- Visible ring that joins a clear camera dome to the roof of a small robot's cover, and holds the dome down.
- Heights from the roof, all on one upright axis.
- Dome: 123 mm across at 32 mm and slightly narrower above. Below that its rim flares outward as a cone, to 139 mm across at 23 mm.
- Mounting ring, screwed to the roof from below: a cone outside, 149 mm across at 18 mm and 167 mm at 8 mm.
- The camera looks out from 107 mm, down to 30° below level; don't block it.
- Rain, sun and dust. No water may run in round the dome.
- Hands grip it when the 0.8 kg cover is lifted, about 10 N.
- It is seen from all sides, and must suit the painted cover.
- 40 a year.

The dome's rim and the mounting ring lie on one cone, so a single straight cone covers both. It leaves about 0.1 mm for adhesive on each.

The top opening is 124.5 mm inside. The dome's body passes through, but its 139 mm rim can't. The dome is therefore trapped against an upward pull, even if its own glue fails. Glue alone holds it against a push down, and glue alone holds the collar to the mounting ring. There, 10 N on about 6700 mm² is only 0.0015 N/mm². Rain running down it meets the joint from above, so the adhesive round the rim must be one unbroken bead. The collar stops at 31.5 mm, far under the camera's view, and widens to 176 mm at 5.5 mm above the roof.

At 40 a year I form it from 2 mm ABS sheet over a plug, which leaves about 1.5 mm of wall. The slope, 42° from upright, lets it off the plug freely. Both edges are then trimmed. A closed cone bonded to a ring is stiff enough for hands without ribs. ABS takes the same kind of paint as the cover, here in a slightly lighter shade.

The model, in CadQuery:

```python
"""Collar. The roof is at z = 238."""

import math
import cadquery as cq

COLLAR_FOOT = (88, 243.5)
COLLAR_TOP = (64.3, 269.5)
COLLAR_T = 1.5

COLLAR_SLOPE = (COLLAR_FOOT[0] - COLLAR_TOP[0]) / (COLLAR_TOP[1] - COLLAR_FOOT[1])


def collar_d(z, depth=0):
    """The collar's cone at a height, a depth under its outer face."""
    return 2 * (COLLAR_FOOT[0] - (z - COLLAR_FOOT[1]) * COLLAR_SLOPE - depth * math.hypot(1, COLLAR_SLOPE))


foot, top = COLLAR_FOOT[1], COLLAR_TOP[1]
collar = (
    cq.Workplane("XZ")
    .polyline([
        (collar_d(foot) / 2, foot),
        (collar_d(top) / 2, top),
        (collar_d(top, COLLAR_T) / 2, top),
        (collar_d(foot, COLLAR_T) / 2, foot),
    ])
    .close()
    .revolve(360, (0, 0), (0, 1))
)

result = collar
```
